Please design the fixed panel that fills each lower front corner of a solvent bench, left and right, 24 a year in all. Dimensions are from the cabinet's middle (x), front face (y) and floor (z).

The cabinet's side is at x = 865 mm. A drop flap ends at x = 578, a panel above starts at z = 833 and a kick panel below ends at z = 556; keep 2 mm from all three. The frame's front faces lie at y = 13: a leg at x = 827 to 865 and a rail at z = 539 to 577.

The panel surrounds a removable cover, 193.2 × 249.2 mm and 2.66 mm thick, with 19 mm corner radii, centred at x = 701, z = 694.5. The cover must lie flush, on a 204 × 260 mm backing frame fixed behind the panel. Operators wipe the front down and may splash solvent on it.

The cover decides the gauge. It is 2.66 mm thick and must lie flush on a frame behind the panel, so the panel is 2.66 mm as well; in 1.52 mm sheet the cover would stand 1.1 mm proud. I use 304, which bears wiping and solvent splashes, laser-cut and folded to a pan.

The face is 285 × 273 mm, which leaves the 2 mm gaps. Four flanges bring the depth to 13 mm, so their edges land on the leg and the rail. They stop 5.6 mm short of each corner to keep the bends apart.

The opening is 194 × 250 mm with 19.4 mm corners, an even 0.4 mm seam round the cover. Above and below it 11.5 mm of face remains. The flat between the bends is 262 mm high, enough for the 260 mm backing frame.

The opening sits 21.5 mm off centre sideways but central in height. Turned half round, the same panel fits the other corner.

The part in FreeCAD (millimetres):

```python
"""Corner panel, drawn about the middle of its face, which lies at x = 722.5, z = 694.5 in the cabinet.
Here x runs as in the cabinet, y is up and z looks out to the front."""

import FreeCAD as App
import Part
from FreeCAD import Vector

HEAVY = 2.66
GAP = 2  # round doors and between panels
WIDTH = 1730
HALF = WIDTH / 2
PAN = 13
ROLL_Z = 833
FLAP_Z = 558
CORNER_X = 580
FLAP_H = ROLL_Z - GAP - FLAP_Z
CORNER_COVER, CORNER_COVER_X = (194, 250), 701
COVER_R = 19
COVER_SEAM = 0.4


def block(x, y, z, r):
    """A rectangle with corners of radius r, extruded along z."""
    (x0, x1), (y0, y1), (z0, z1) = x, y, z
    box = Part.makeBox(x1 - x0, y1 - y0, z1 - z0, Vector(x0, y0, z0))
    middle = (z0 + z1) / 2
    return box.makeFillet(r, [e for e in box.Edges if abs(e.CenterOfMass.z - middle) < 0.01])


def ridge(along, across, low, high, r):
    """A bar along x with its two long top edges rounded."""
    box = Part.makeBox(along, across, high - low, Vector(-along / 2, -across / 2, low))
    edges = [e for e in box.Edges
             if abs(e.CenterOfMass.x) < 0.01 and abs(e.CenterOfMass.z - high) < 0.01
             and abs(e.CenterOfMass.y) > 0.01]
    return box.makeFillet(r, edges)


def folded(across, deep, t, along, radius=1):
    """A sheet along x with both sides folded down, bent at an inside radius of so many thicknesses."""
    outside = ridge(along, across, -deep, 0, (radius + 1) * t)
    inside = ridge(along, across - 2 * t, -deep, -t, radius * t)
    return outside.cut(inside)


def pan(w, h, deep, t):
    """A panel with its face on z = 0 and four flanges folded back, relieved at the corners."""
    # The corners are then welded shut and ground round; they are drawn open
    relief = 4 * t + 0.6
    long_sides = folded(h, deep, t, w - relief)
    short_sides = folded(w, deep, t, h - relief).rotated(Vector(0, 0, 0), Vector(0, 0, 1), 90)
    return long_sides.fuse(short_sides).removeSplitter()


def cover_opening(size, x, y):
    return block((x - size[0] / 2, x + size[0] / 2), (y - size[1] / 2, y + size[1] / 2), (-HEAVY, 0), COVER_R + COVER_SEAM)


part = pan(HALF - CORNER_X, FLAP_H, PAN, HEAVY)
part = part.cut(cover_opening(CORNER_COVER, CORNER_COVER_X - (HALF + CORNER_X) / 2, 0))

result = part
Part.show(result)
```
